At the rear of an industrial plug, a slotted collet grips the 14 mm lead. This part drives the collet closed and keeps it closed. Positions are from the plug's mouth along the axis.
- The grip's neck has an M30 x 1.5 male thread from z = 111 to 127. At z = 111 it ends at the flat face of a collar, 47 mm across with a 1.5 mm edge radius.
- The collet's tip is a cone, 20 mm across at z = 134 and 17 mm at z = 137, when fully closed. Between the neck and the cone it is under 22 mm.
- A 100 N pull on the lead pushes the collet backward, away from the mouth.
- Tightened once, in assembly, with an ordinary spanner, to a definite stop.
- Rain, sun and drops, -25 to +40 °C.
- 20,000 a year.

The nut is a sleeve with a thread at one end and a cone at the other. The cone copies the collet's, 20 to 17 mm, and sits so that it is fully home when the nut's front face meets the flat at z = 111. That face is the stop, so the spanner can't crush the lead.

A pull wedges the collet into the cone and loads the thread. Over 16 mm of engagement the shear is 100 / (π × 30 × 16 / 2) = 0.13 MPa, so strength is no issue and unfilled PA6 V0 will do, in a UV-stabilised grade, since sun makes the ordinary one brittle. It is tough when dropped, and it can be moulded on an unscrewing core.

The body is 37 mm across at the front and 36 mm at the rear, which leaves at least 3 mm outside the thread. A hexagon 41 mm across flats and 4 mm high sits at the front for the spanner. Its rounded corners stay just inside the collar's 47 mm. The rear edge has a 4 mm radius, and the lead leaves through a 17 mm hole.

The part in OpenSCAD (millimetres):

```openscad
// Plug nut.

$fn = 96;

UP_EPS = 0.01;  // overlap of cutters
DRAFT = 0.7;  // of the hexagon's flats, in degrees
NUT_Z = 111;
NUT_L = 27;
NUT_D = 37;
NUT_AF = 41;  // across the flats of the hexagon
NUT_HEX = 4;
NUT_M = 30;
NUT_FILLET = 4;
HEX_FILLET = 1.5;

// A solid of revolution about z, from [diameter, z] points.
module turned(points) {
    rotate_extrude()
        polygon([for (p = points) [p[0] / 2, p[1]]]);
}

COLLET_END = NUT_Z + NUT_L - 1;
end = NUT_Z + NUT_L;

// The nut's body, with its upper rim rounded.
module body() {
    lean = atan(0.5 / NUT_L);
    steps = 24;
    z = end - NUT_FILLET;
    r = (NUT_D - 1) / 2 + NUT_FILLET * tan(lean) - NUT_FILLET / cos(lean);
    turned(concat(
        [[0, NUT_Z], [NUT_D, NUT_Z]],
        [for (i = [0:steps])
            let (a = lean + (90 - lean) * i / steps)
            [2 * (r + NUT_FILLET * cos(a)), z + NUT_FILLET * sin(a)]],
        [[0, end]]
    ));
}

// The hexagon, with rounded corners and drafted flats.
module hexagon() {
    corner = (NUT_AF / 2 - HEX_FILLET) / cos(30);
    hull()
        for (a = [30:60:330])
            rotate([0, 0, a])
                translate([corner, 0, NUT_Z])
                    rotate([0, 0, -a])
                        cylinder(h = NUT_HEX, r1 = HEX_FILLET,
                                 r2 = HEX_FILLET - NUT_HEX * tan(DRAFT));
}

difference() {
    union() {
        body();
        hexagon();
    }
    turned([
        [0, NUT_Z - UP_EPS],
        [NUT_M, NUT_Z - UP_EPS],
        [NUT_M, COLLET_END - 4],
        [NUT_M - 2, COLLET_END - 3],
        [20, COLLET_END - 3],
        [17, COLLET_END],
        [17, end + UP_EPS],
        [0, end + UP_EPS]
    ]);
}
```
